- Stiffens a square inside corner, in plan, between a crawler frame's long tube and a cross tube.
- Both tubes have upright faces that meet at 90°; the lower cross tube is 110 wide, 60 high and 6 thick.
- It meets both faces near the tubes' undersides.
- When the machine turns, the cross tube bends in plan: 2.7 kN m at the corner, falling evenly to nothing 327 mm along it, and reversing with each turn.
- Along the long tube, 373 mm are free between two cross tubes, with one such corner at each end.
- 400 a year; mud and water.

Without a gusset the cross tube's end weld takes the whole 2.7 kN m, about 54 MPa in the tube, reversing at every turn. A flat triangle in the corner moves the bending out to its tip. With legs of 100 the moment there is 2.7 x 227 / 327 = 1.9 kN m, or 38 MPa. Two of them leave 173 mm free between them on the long tube.

It is laser-cut from 10 mm S355 and welded to both tubes. The sharp points are cut back to ends 14 wide, so that the welds don't finish on a feather edge that burns away. The legs are equal, so it fits either way up. There is a 10 mm hole at 35 from both legs.

The inner corner is cut off by 15 x 15 mm, so that the cross tube's end weld runs through behind it. A sharp corner would strike that weld: on a fillet with 6 mm legs the gusset would stand 3 mm off both tubes.

CAD program (build123d, mm):

```python
"""Small gusset."""

from build123d import *

GUSSET_T = 10
SMALL_GUSSET = 100
GUSSET_TIP = 14
GUSSET_CORNER = 15  # cut off, so that the cross tube's end weld runs through
GUSSET_HOLE, GUSSET_HOLE_AT = 10, (35, 35)


def gusset_outline(length, width, tip):
    with BuildSketch() as outline:
        Polygon((0, 0), (length, 0), (length, tip), (tip, width), (0, width), align=None)
    return outline.sketch


with BuildPart() as gusset:
    extrude(gusset_outline(SMALL_GUSSET, SMALL_GUSSET, GUSSET_TIP), amount=GUSSET_T / 2, both=True)
    with Locations(GUSSET_HOLE_AT):
        Hole(GUSSET_HOLE / 2)
    chamfer(gusset.edges().filter_by(Axis.Z).sort_by_distance((0, 0, 0))[0], GUSSET_CORNER)

result = gusset.part
```
